This base plate ties together a five-armed crawling robot of 1.06 kg, two of which are built a year for dry indoor use. From its centre, each arm line (72° apart) carries an arm housing 29 mm wide from 65 to 96 mm out, with two M4 bolts 73 mm out and 7 mm to either side and 3 mm locating pins at 71 and 92 mm, and a circuit tray of 34.6 x 40 mm centred 47.5 mm out, with M2 screws 13.5 mm along and 16 mm across from its middle and 2 mm pins 13.5 mm along; a pentagonal battery hood passes through the middle, its flats facing the arms 30 mm out with 9.4 mm corners, and is held by M2 screws 41 mm out, midway between arms, at three neighbouring corners. An arm can push up with 5.7 N, 221 mm out and 105 mm aside.

The plate has to hold many holes in true position, take M2 threads and stay thin. I choose 2 mm 5052-H32 sheet, laser-cut, then reamed for the pins and tapped.

An arm's seat is weakest by its bolts, where about 18.7 mm of width is left: 18.7 x 2² / 6 = 12.5 mm³. The arm's 5.7 N at 149 mm gives 68 MPa, or about 80 MPa with its twist. The ring is worse off at the well's corners, where a hood screw leaves 6.9 mm of width: 6.9 x 2² / 6 = 4.6 mm³. The two corners beside an arm share its 5.7 N at 189 mm, 539 N mm each, and its twist from 105 mm aside, 299 N mm each. As they lie 36° off the arm line, 317 + 242 = 559 N mm bends the ring at the worse corner and 436 - 176 = 260 N mm twists it: 122 MPa, and 28 MPa of shear, together about 131 MPa with the rim's help left out. That is 68% of the 193 MPa yield, so it holds. The M2 threads are only one diameter deep, which is enough for trays and hood but not for repeated hard tightening.

Material stays where something is seated: a 29 mm strip under each arm housing, a 40 mm seat under each tray and a ring of 44 mm radius round the well. Bars 3 mm wide form the pentagonal rim and the struts, and the rest is open to save mass. The well leaves the hood 0.2 mm a side. The corners are cut blunt at 96 mm, where the arm housings' seats end.

The model, in CadQuery:

```python
"""Frame."""

import math
import cadquery as cq

ARMS = 5
BEARINGS = [-90 + 360 / ARMS * k for k in range(ARMS)]
M4_CLEAR = 4.5
PAN_M2 = (2, 4, 1.6)
ROOT_DOWEL, TRAY_DOWEL = (3, 6), (2, 10)  # ISO 2338: diameter, length
DOWEL_PRESS = 0.02
FRAME_T = 2
RIM_APOTHEM, BAR_W, WINDOW_R = 85.5, 3, 1
BOLT_R, BOLT_PITCH = 73, 14
RING_R = 44  # round the battery well
ROOT_DOWELS_R = (71, 92)
ROOT_IN = 65
ROOT_SHOULDER = 96
ROOT_W = 29
BOARD_R = 47.5
TRAY_L = 34.6
TRAY_W = 40
BOARD_SCREWS = [(x, y) for x in (-13.5, 13.5) for y in (-16, 16)]
BOARD_DOWEL_PITCH = 27  # through tray and board
BOARD_DOWELS = [(s * BOARD_DOWEL_PITCH / 2, 0) for s in (-1, 1)]
BAY_APOTHEM = 28.6
BAY_WALL = 1.4
BAY_CORNER = 8
BAY_PLAY = 0.2
EAR_R = 41
BOLTS_Y = (-BOLT_PITCH / 2, BOLT_PITCH / 2)
CORNERS = [b + 180 / ARMS for b in BEARINGS]  # of the bay, between the arms
EAR_CORNERS = CORNERS[1:4]


def polar(r, bearing):
    return (r * math.cos(math.radians(bearing)), r * math.sin(math.radians(bearing)))


def spot(x, y, turn=0):
    return cq.Location((x, y, 0), (0, 0, 1), turn)


def placed(at, points):
    """Points of a part that stands at (x, y, turn), in the axes of what carries it."""
    return [(spot(*at) * spot(*p)).toTuple()[0][:2] for p in points]


EAR_SCREWS = [polar(EAR_R, b) for b in EAR_CORNERS]
FRAME_BOLT_HOLES = [p for b in BEARINGS for p in placed((0, 0, b), [(BOLT_R, y) for y in BOLTS_Y])]
FRAME_TAPPED_HOLES = [p for b in BEARINGS for p in placed((*polar(BOARD_R, b), b), BOARD_SCREWS)] + EAR_SCREWS
ROOT_DOWELS = [polar(r, b) for b in BEARINGS for r in ROOT_DOWELS_R]
TRAY_DOWELS = [p for b in BEARINGS for p in placed((*polar(BOARD_R, b), b), BOARD_DOWELS)]


def bay_outline(grown=0):
    """The battery bay's inside, or an outline so much outside it."""
    return (
        cq.Workplane("XY")
        .polygon(ARMS, 2 * (BAY_APOTHEM + grown) / math.cos(math.pi / ARMS))
        .extrude(FRAME_T)
        .edges("|Z")
        .fillet(BAY_CORNER + grown)
        .rotate((0, 0, 0), (0, 0, 1), CORNERS[0])
    )


def bar(start, end, width, bearing):
    """A flat bar along a bearing, from one radius to another."""
    return (
        cq.Workplane("XY")
        .box(end - start, width, FRAME_T, centered=(False, True, False))
        .translate((start, 0, 0))
        .rotate((0, 0, 0), (0, 0, 1), bearing)
    )


inner = BOARD_R - TRAY_L / 2
strut_end = RIM_APOTHEM - BAR_W / 2

frame = (
    cq.Workplane("XY")
    .polygon(ARMS, 2 * RIM_APOTHEM / math.cos(math.pi / ARMS))
    .polygon(ARMS, 2 * (RIM_APOTHEM - BAR_W) / math.cos(math.pi / ARMS))
    .extrude(FRAME_T)
    .rotate((0, 0, 0), (0, 0, 1), BEARINGS[0])
)
for b in BEARINGS:
    frame = frame.cut(bar(ROOT_SHOULDER, ROOT_SHOULDER + ROOT_W, 2 * ROOT_W, b))  # blunt corners

frame = frame.union(cq.Workplane("XY").circle(RING_R).extrude(FRAME_T))
for b, corner in zip(BEARINGS, CORNERS):
    frame = (
        frame.union(bar(inner, ROOT_SHOULDER, ROOT_W, b))  # seats of the root housings
        .union(bar(0, ROOT_IN, TRAY_W, b))  # seats of the trays
        .union(bar(strut_end - (RIM_APOTHEM - inner), strut_end, BAR_W, corner))  # struts
    )

# corners of the windows
frame = (
    frame.edges("|Z")
    .filter(lambda e: math.hypot(e.Center().x, e.Center().y) < ROOT_SHOULDER)
    .fillet(WINDOW_R)
)
frame = frame.cut(bay_outline(BAY_WALL + BAY_PLAY))  # battery well

frame = (
    frame.faces(">Z")
    .workplane(origin=(0, 0, 0))
    .pushPoints(FRAME_BOLT_HOLES)
    .hole(M4_CLEAR)
    .pushPoints(FRAME_TAPPED_HOLES)
    .hole(PAN_M2[0])  # M2, one diameter deep
    .pushPoints(ROOT_DOWELS)
    .hole(ROOT_DOWEL[0] - DOWEL_PRESS)
    .pushPoints(TRAY_DOWELS)
    .hole(TRAY_DOWEL[0] - DOWEL_PRESS)
)

result = frame
```
